This piece stands a six-axis arm on a cart's deck and is the fixed output of its base joint. Heights are from the joint's seam plane, up positive.

- Deck top at -23.2, with a 92 mm hole on the axis for cables. Four M8 screws come up from below on a 132 mm circle, at 45° to the dowel line. Two 8 mm dowels stand 8 mm proud, 60 mm either side of the axis.
- Gear output face at +6, 85 mm across, with sixteen M4 threads 7.5 deep on a 77 mm circle, the first 11.25° off the dowel line. A 66 x 1.5 O-ring in this face seals against the foot.
- The joint's housing turns above: bore 110.05, outside 116, lower edge at +2. A 107 x 1.5 O-ring seals the bore. An acetal glide ring, bore 109.9, outside 115.6 and 1.8 high, lies on the foot at 0 and fills the gap under the housing.
- A 17.03 mm wire tube is pressed in on the axis.

Loads: 102 Nm tilting, 150 Nm turning. Wiped daily. 60 a year.

Nearly every surface is round about one axis, so I turn the foot from 6061-T6 bar, 149 mm across, then drill and mill it from below. Only the outside that shows is painted; seats, threads, groove and joint faces are masked, as a coat would fill the register's 0.025 mm gap.

The rim is 109.6 mm wide, and its groove squeezes the O-ring from 1.5 to 1.3 mm. A 3 mm high register centres the gear. Sixteen M4 screws enter from below in 8 mm counterbores; their heads seat 8 mm under the seam, which leaves 14 mm of metal clamped. At 150 Nm each carries 150 / 0.0385 / 16 = 244 N.

The M8 threads are 15 mm deep and blind, so the top stays closed. Tilting is worst when the arm points over one screw; the screw opposite then carries 102 / 0.132 = 773 N. One dowel fits a reamed hole; the other a slot of 10 x 8.03 mm that points at it, so the dowels' spacing need not be exact.

The model, in build123d:

```python
"""Foot. The output flange of the base joint. It stands on two dowels, by a hole and a slot; four M8 on a 132 circle come from under the deck, so that the joint above is not in their way, however it is turned"""

import math
from dataclasses import dataclass
from build123d import *

@dataclass(frozen=True)
class WaveSpring:
    """A stock wave spring of flat wire, which gives newtons at its fitted height."""

    bore: float
    outside: float
    fitted: float
    free: float
    newtons: float
    turns: int


class Large:
    """Joint module of base, shoulder and elbow. z runs from the seam to the cap, x to the side port."""

    name = "Large"
    r, wall, face_z = 58, 4, 2
    port_z, port_x, port_r, port_core_r, blend = 66, 69.85, 56.8, 46.5, 4
    neck_r, band_w, band_t, seam_z = 56.3, 11, 1.5, -5.2  # the band covers the radial screws
    spigot_r, spigot_l, spigot_bore_r, seam_m, seam_l, seam_n = 51, 10, 42.5, 4, 12, 8
    flange_r, web_t, seam_pin_l = 54.8, 6, 10
    window = (44, 50, 81)  # cable way from port to barrel: wide, high, middle
    rim_z, rim_slope, cap_z, cap_slope, cap_edge, cap_wall = 114, 15, 134.5, 5, 10, 2.5
    post_at, post_r, cap_m, cap_l, well_floor = 50.5, 3.8, 3, 12, 6
    # strain wave gear unit, size 25
    gear_r, gear_z, gear_grip, gear_bolt_r, gear_m, gear_l = 55, 40, 17, 51, 4, 25
    gear_n, gear_start, out_n = 12, 0, 16
    spline_r, race_r, cup_r, out_bolt_r, out_l, wave_r = 42.5, 45, 31.5, 38.5, 12, 11.5
    shaft_seal, tube_seal, seal_z = (24, 32, 4), (18, 24, 4), 36.5  # lip seals: bore, outside, wide
    brim_ring, face_ring, seam_ring = (92, 1.5), (66, 1.5), (107, 1.5)  # O-rings: bore, cord
    floor_z, ledge_z, sleeve_z, sleeve_r = 45, 50, 80, 42
    stator_r, stator_bore_r, stack, winding = 38, 23.5, (53, 73), 4
    rotor_bore_r, rotor_z = 15, (52, 74)
    bearing, front_z, rear_z = (25, 37, 7), 42, 76  # 6805
    rotor_spring = WaveSpring(30.5, 36.5, 2, 3.2, 100, 1)
    plate_r, plate_t, plate_bolt_r, plate_m, plate_l = 46, 6.5, 42.3, 3, 12
    shaft_bore_r, shaft_end_z, star_seat_r, star_z, star_t, star_r = 9.75, 103, 11.5, 89.5, 2, 24
    star_hub_r, star_undercut, pin_stroke, thrust_t, flats = 20, 15, 4, 2, 21.4
    lining, shim_t = (32, 40, 0.5), 0.5  # bore, outside, thick
    # On the linings' inner edge the star slips at 2 faces x 0.35 x 160 N x 16 mm = 1.8 Nm. Shims of 0.1 to 1 (145 to 178 N) set each brake to 1.7 to 1.9 Nm for any friction from 0.3 to 0.4.
    # Weight and payload ask 1 Nm of the shoulder's. Bedded in it slips at 2.15 Nm at most, which is 217 of the gear's momentary 284 Nm
    star_spring = WaveSpring(27, 35, 4, 8.4, 160, 3)
    hub_r, disc_r, set_m, set_l, set_hole = 15, 28.5, 2.5, 6, 1.6
    tube_bearing, tube_bearing_z, tube_bore_r = (17, 26, 5), 104, 7  # 6803
    unit_h, unit_m, unit_l, unit_holes = 10, 2.5, 6, (40, 9.5)
    solenoid, lead_r, lead_d = (28, 52, 12), 32, 4.5
    pillar_r, pillar_m, pillar_l, board_r = 40.5, 3, 30, 45
    # All sockets lie flat on top of the board, under 10 to 18 of room. Pairs: the wire tube's side, the port's side
    core_d, core_h, core_pitch, riser_r = 2.2, 2.6, 5, 49.5  # 1.5 mm2 cores; XT30PW sockets, 5.2 high when mated
    power_x, tie_x, bus_x, bus_y, wrist_outlet = (-28, 30.5), (-11.5, 42), (-16.5, 38), -9, (-28, 13)
    motor_r, phase_d, phase_pitch, socket_r = 41, 1.4, 4, 42.5  # two 0.5 mm2 cores a phase
    rated, peak = 108, 150  # 1.5 Nm x 101 x 0.72 of efficiency; the peak is the controller's limit


EDGE_BREAK = 0.3  # on cut edges that a hand meets
SLIP = 0.025
FOOT_R, FOOT_H, FOOT_EDGE, FOOT_BOLT_R, FOOT_DOWEL_R = 74.5, 23.2, 4, 66, 60
FOOT_DOWEL, FOOT_DOWEL_DEPTH, FOOT_SLOT = (8, 16), 9, (10, 8.03)  # the second dowel's slot is so long and wide
PITCH = {2: 0.4, 2.5: 0.45, 3: 0.5, 4: 0.7, 5: 0.8, 6: 1, 8: 1.25, 12: 1.75}
CLEAR = {2: 2.4, 2.5: 2.9, 3: 3.4, 4: 4.5, 5: 5.5, 6: 6.6, 8: 9, 12: 13.5}
SINK, SUNK = 2.24, 0.2  # a countersunk head's width over its thread, and how far it lies under the face
FLIP = Rot(180, 0, 0)


def tan(degrees):
    return math.tan(math.radians(degrees))


def polar(r, degrees):
    return r * math.cos(math.radians(degrees)), r * math.sin(math.radians(degrees))


def spread(count):
    """Even angles, half a step off the x axis."""
    return [(k + 0.5) * 360 / count for k in range(count)]


def circle_of(r, angles, z, down=False):
    """Places on a bolt circle; down: their z points down."""
    return [Pos(*polar(r, a), z) * (FLIP if down else Location()) for a in angles]


def outline(*points, on=Plane.XZ):
    """A closed sketch through points. A third number breaks that corner: a chamfer, or a radius if negative."""
    with BuildSketch(on) as sketch:
        with BuildLine():
            Polyline(*[p[:2] for p in points], close=True)
        make_face()
        for u, v, size in (p for p in points if len(p) == 3):
            corner = sketch.vertices().sort_by_distance((u, v, 0))[0]
            chamfer(corner, size) if size > 0 else fillet(corner, -size)
    return sketch.sketch


@dataclass
class Holes:
    """Like holes. Each place is a mouth, with z out of the hole. kind: drill, tap or ream; bore: a counterbore's width and depth."""

    places: list
    d: float
    depth: float
    kind: str = "drill"
    blind: bool = False
    sunk: float = 0  # thread size of a countersunk screw
    bore: tuple = ()
    fine: float = 0  # pitch, if not coarse
    cone: float = 0  # width of any other countersink
    bottomed: bool = False  # a blind hole that the reamer cuts to a flat end

    @property
    def pitch(self):
        return self.fine or PITCH[self.d]

    @property
    def drill_d(self):
        return round(self.d - {"drill": 0, "ream": 0.2}[self.kind] if self.kind != "tap" else self.d - self.pitch, 2)

    @property
    def drill_depth(self):
        return self.depth + (self.blind and not self.bottomed) * {"drill": 0, "ream": 1, "tap": self.kind == "tap" and 2 * self.pitch}[self.kind]

    @property
    def sink_d(self):
        return round(SINK * self.sunk + 2 * SUNK, 2) if self.sunk else self.cone


def drill(*patterns):
    for h in patterns:
        r, core, above = h.d / 2, h.drill_d / 2, 1.1 if h.sink_d else 0.3
        mouth = [(r, above)]
        if h.sink_d:
            mouth = [(h.sink_d / 2 + above, above), (r, r - h.sink_d / 2)]
        if h.bore:
            mouth = [(h.bore[0] / 2, above), (h.bore[0] / 2, -h.bore[1]), (r, -h.bore[1])]
        end = [(r, -h.depth), (0, -h.depth)]
        if h.blind and not h.bottomed:
            end = [(r, -h.depth), *([(core, -h.depth), (core, -h.drill_depth)] if h.kind != "drill" else []), (0, -h.drill_depth - core * tan(31))]
        tool = revolve(outline((0, above), *mouth, *end), Axis.Z, mode=Mode.PRIVATE)
        with Locations(*h.places):
            add(tool, mode=Mode.SUBTRACT)


def output_places(j, z=0):
    return circle_of(j.out_bolt_r, spread(j.out_n), z, down=True)


def seam_groove(j):
    """Root radius and flanks of the turning seam's O-ring groove; it squeezes the greased ring by an eighth."""
    return j.gear_r - 1.3, j.web_t - 0.5, j.web_t + 1.5


def flange_rim(j):
    """An output's outline from its rim to the wire tube's seat."""
    (root, z0, z1), lip = seam_groove(j), j.web_t + 3
    return [(j.flange_r, z0), (root, z0), (root, z1), (j.flange_r, z1), (j.flange_r, lip, 0.5), (j.spline_r + SLIP, lip, 0.5), (j.spline_r + SLIP, j.web_t), (j.tube_bearing[0] / 2, j.web_t, 0.4)]


def foot_places(z, down=True):
    return circle_of(FOOT_BOLT_R, spread(4), z, down)


def foot_holes():
    under = -FOOT_H
    return [Holes(foot_places(under), 8, 15, "tap", blind=True),
            Holes(output_places(Large, under), CLEAR[4], FOOT_H + Large.web_t, bore=(8, FOOT_H - 8)),
            Holes(circle_of(FOOT_DOWEL_R, (0,), under, down=True), FOOT_DOWEL[0], FOOT_DOWEL_DEPTH, "ream", blind=True)]


def foot_slot():
    """Points at the round dowel hole, so that it clocks the foot whatever the dowels' distance."""
    with BuildSketch(Plane.XY.offset(-FOOT_H)) as slot:
        with Locations((-FOOT_DOWEL_R, 0)):
            SlotOverall(*FOOT_SLOT)
    return slot.sketch


j = Large
with BuildPart() as piece:
    revolve(outline((j.tube_bearing[0] / 2, 0), (31, 0), (31, -FOOT_H, 1), (FOOT_R, -FOOT_H, 0.5), (FOOT_R, -1.5, FOOT_EDGE), (j.r + 0.5, -1.5), (j.r + 0.5, 0, EDGE_BREAK), (j.flange_r, 0), *flange_rim(j)), Axis.Z)
    drill(*foot_holes())
    extrude(foot_slot(), FOOT_DOWEL_DEPTH, mode=Mode.SUBTRACT)

result = piece.part
```
